The housing on top of a servo press needs a fixed roof over its rear part; a removable lid covers the front. Distances run rearward from the ram's axis.

The side walls end in flat lips whose inner edges are 127 to each side of the centre, with their tops 414 above the frame. The roof joins them flush. The back sheet, which comes off for service, stands at 283.5. The lid lies on top of the lips, reaches back to 73 and must rest on the roof there.

The coupling housing, whose rear edge is at 56, must lift straight out once the lid and the removable shell in front of it are off, with the roof left in place. Two motor cables, 6.9 and 5.4 thick, come down through a rubber grommet centred at 93; it fits a 30 mm hole, and its rim is 34 across.

Besides the lid's edge, the roof carries only a cable tie mount. Indoors, 50 a year.

Where the roof begins is the main choice. I start it at 61 mm: 5 mm behind the coupling housing, which can then rise freely, and 12 mm under the lid, enough for the lid to rest on. From there it runs back to the removable sheet at 283.5 mm.

That gives a flat plate of 254 × 222.5 mm, as wide as the space between the lips. It is welded to them edge to edge, so the top stays level for the lid, and it ties the two side walls together. DC01, 1.5 mm thick, is enough for a sheet that carries next to nothing. It is cut by laser without a fold and powder coated with the walls.

The one hole, 30 mm for the grommet, lies on the centreline. The grommet's rim starts at 76 mm, 3 mm behind the lid, so the lid clears it.

The part in CadQuery (millimetres):

```python
"""Head roof. y runs rearward from a line 65 behind the ram's axis; z = 0 is the frame's top."""

import cadquery as cq

SHEET = 1.5
HEAD_W = 298
HEAD_H = 414
HEAD_BACK_Y = 220
HEAD_LIP = 22
ROOF_WAY_Y = 28
ROOF_WAY_D = 30
ROOF_Y = -4

result = (
    cq.Workplane("XY", origin=(0, ROOF_Y, HEAD_H - SHEET))
    .box(HEAD_W - 2 * HEAD_LIP, HEAD_BACK_Y - SHEET - ROOF_Y, SHEET, centered=(True, False, False))
    .faces(">Z")
    .workplane(origin=(0, ROOF_WAY_Y, HEAD_H))
    .hole(ROOF_WAY_D)
)
```
